This part closes the underside of a small sand rover between two upright side walls whose inner faces are 294 mm apart. Measured from mid-length and from the ground, two drives cross it with axes at x = ±225, z = 95 mm, and each needs a free cylinder of 68 mm diameter. Nothing may hang lower than 45 mm, or lower than 90 mm within 125 mm of mid-length.

At each end its upper edge must meet a foam seal whose plane falls outward at 45 degrees through x = ±263.4, z = 116; the foam covers x from 260 to 267. Water must leave at the lowest points through bought valves that snap into 10 mm holes. The rover may ground on a stone with its full 235 N. Sand and dew are constant; 40 are needed a year.

The pan must dip round both drives and stay high between them. One strip of 3 mm 5052 does this with eight 45 degree bends, laser-cut and folded, then welded to the side walls along both edges. There is no seam across the underside.

Round each drive the inner faces lie 35.5 mm from the axis, 1.5 mm clear of the 68 mm cylinder. The box's underside is then at 56.5 mm, and the belly's at 111.5 mm.

For grounding, I take a 150 mm wide strip of belly spanning 294 mm. 235 N x 294/4 over 225 mm³ gives 77 MPa, under half the alloy's yield.

The end walls stand upright to the seal. A 2 mm bevel on their outer edge lies in the seal's plane, so the foam meets a narrow flat instead of a corner. A 10 mm hole under each axis takes the valve.

The part in CadQuery (millimetres):

```python
"""Floor pan."""

import math
import cadquery as cq

WHEELBASE = 450
TYRE_D = 190
AXLE_X, AXLE_Z = WHEELBASE / 2, TYRE_D / 2
THICK, THICK_R = 3, 4  # the sheet and its inside bend radius
TRAY_Y, BELLY_Z = 150, 108
PAN_BEVEL = 2  # on the end walls' outer edges, in the foam seal's plane
PAN_R, PLATE_R = 37, 42  # from the axle to the pan's mid-plane and to the side walls' edge, where the seal's plane lies too
DRAIN_HOLE = 10  # at the lowest point of each axle box


def mirrored(points):
    """A half outline at x > 0, continued back along x < 0."""
    return [*points, *[(-x, y) for x, y in reversed(points)]]


def tray_line(r):
    """Half the pan's outline, at r from the axle: belly, ramp, axle box, end wall."""
    flat, belly = r * math.tan(math.radians(22.5)), BELLY_Z + PLATE_R - r
    return [(AXLE_X - flat - (belly - AXLE_Z + r), belly), (AXLE_X - flat, AXLE_Z - r), (AXLE_X + flat, AXLE_Z - r), (AXLE_X + r, AXLE_Z - flat)]


def slope_z(x, r):
    """The height at x of the 45 degree slope that passes over the axle at r."""
    return AXLE_Z + r * math.sqrt(2) - (x - AXLE_X)


def round_bends(body, points, radius):
    """Fillets the edges that run across the sheet through the points."""
    edges = [body.edges("|Y").edges(cq.selectors.NearestToPointSelector((x, 0, z))).val() for x, z in points]
    return body.newObject(edges).fillet(radius)


PAN_TIP = AXLE_X + PAN_R + THICK / 2
TIP_Z = slope_z(PAN_TIP, PLATE_R) + PAN_BEVEL

# the sheet's two sides, under and over its mid-plane
under, over = tray_line(PAN_R + THICK / 2), tray_line(PAN_R - THICK / 2)
under_line = mirrored([*under, (PAN_TIP, TIP_Z)][::-1])
over_line = mirrored([*over, (PAN_TIP - THICK, TIP_Z)][::-1])

pan = (
    cq.Workplane("XZ")
    .polyline([*under_line, *reversed(over_line)])
    .close()
    .extrude(TRAY_Y - THICK, both=True)
)

# the belly bends the other way from the axle boxes
pan = round_bends(pan, mirrored([under[0], *over[1:]]), THICK_R)
pan = round_bends(pan, mirrored([over[0], *under[1:]]), THICK_R + THICK)

drains = (
    cq.Workplane("XY", origin=(0, 0, AXLE_Z - PAN_R))
    .pushPoints(mirrored([(AXLE_X, 0)]))
    .circle(DRAIN_HOLE / 2)
    .extrude(THICK, both=True)
)
pan = pan.cut(drains)

pan = pan.faces(">Z").edges(">X or <X").chamfer(PAN_BEVEL)

result = pan
```
